Five 20 mm shafts leave the hull of a tracked robot through its side plates, and each needs a holder for two ball bearings 20 x 42 x 12 and a shaft seal 25 x 35 x 7. The plate has a recess 50 mm in diameter and 3 mm deep round a 35 mm hole, and four M5 holes on a 62 mm circle. Measured outward from the plate's face, the bearings lie at -3 to 9 and 16 to 28 mm, with the seal beyond them. A wheel boss of 53 mm bore turns round the holder from 14.75 mm on, and the wheel's web closes the space at 36.5 mm. A 2 mm tray on the plate centres on the holder with a 72.6 mm hole; at one position a lid with a 50.2 mm hole closes round it at 25.5 mm. The worst load is about 900 N across the shaft, 41 mm out. There is grease inside, and water and grit outside. We need 300 a year.

The load sits 38 mm from the inner bearing, and the bearings are 19 mm apart, so the outer one takes 900 x 38 / 19 = 1,800 N. Over its 42 x 12 mm seat that is 3.6 MPa, which 6061-T6 carries easily. The part is round, so it is turned in two chuckings, drilled in a jig and anodised.

The bore is 41.98 mm, so that the outer rings are pressed in. It ends in a shoulder at 28 mm, which holds the outer bearing; the plate's recess holds the inner one. Beyond the shoulder a 35 mm bore takes the seal.

The body is 49.96 mm in diameter. It fits the recess and leaves a 4 mm wall and 1.5 mm to the turning boss. Its inner end stops 0.1 mm short of the recess floor, so the flange seats first. The flange is 72 mm across, which centres the tray, and 6 mm thick. The body ends at 35.5 mm, 1 mm short of the web.

The part in CadQuery (millimetres):

```python
"""Bearing housing. z runs outward along the shaft, and the plate's face lies at z = 165."""

import math
import cadquery as cq

CLEAR = {2.5: 2.9, 3: 3.4, 4: 4.5, 5: 5.5, 6: 6.6}  # clearance holes, ISO 273
LEAD = 0.5  # lead-in chamfer
PLAY = 0.04
SNUG = 0.02  # what an N7 seat lies under its size


def circle_of(diameter, count, start=0.0):
    """Places on a bolt circle."""
    return [(diameter / 2 * math.cos(math.radians(start + 360 * k / count)), diameter / 2 * math.sin(math.radians(start + 360 * k / count))) for k in range(count)]


HULL_X = 165
AXLE_BEARING = (20, 42, 12)
HOUSING_START, HOUSING_D, HOUSING_FLANGE, SPACER_H, SEAL_D, SEAL_W = 162, 50, (72, 6), 7, 35, 7
COLLAR_START = HOUSING_START + AXLE_BEARING[2]
OUTER_BEARING = COLLAR_START + SPACER_H
BEARINGS_END = OUTER_BEARING + AXLE_BEARING[2]
HOUSING_END = BEARINGS_END + SEAL_W + 0.5
HOUSING_HOLES = circle_of(62, 4, 45)

race = AXLE_BEARING[1] - SNUG
shoulder = BEARINGS_END

bore, body, flange, top = race / 2, HOUSING_D / 2 - PLAY / 2, HOUSING_FLANGE[0] / 2, HULL_X + HOUSING_FLANGE[1]
bottom, seal = HOUSING_START + 0.1, SEAL_D / 2

# Half the section, as (radius, z)
section = [
    (bore, bottom + LEAD),
    (bore + LEAD, bottom),
    (body - LEAD, bottom),
    (body, bottom + LEAD),
    (body, HULL_X),
    (flange - LEAD, HULL_X),
    (flange, HULL_X + LEAD),
    (flange, top - LEAD),
    (flange - LEAD, top),
    (body, top),
    (body, HOUSING_END - 1),
    (body - 1, HOUSING_END),
    (seal + LEAD, HOUSING_END),
    (seal, HOUSING_END - LEAD),
    (seal, shoulder),
    (bore, shoulder),
]

housing = cq.Workplane("XZ").polyline(section).close().revolve(360, (0, 0), (0, 1))
housing = (
    housing.copyWorkplane(cq.Workplane("XY", origin=(0, 0, top)))
    .pushPoints(HOUSING_HOLES)
    .hole(CLEAR[5], HOUSING_FLANGE[1])
)

result = housing
```
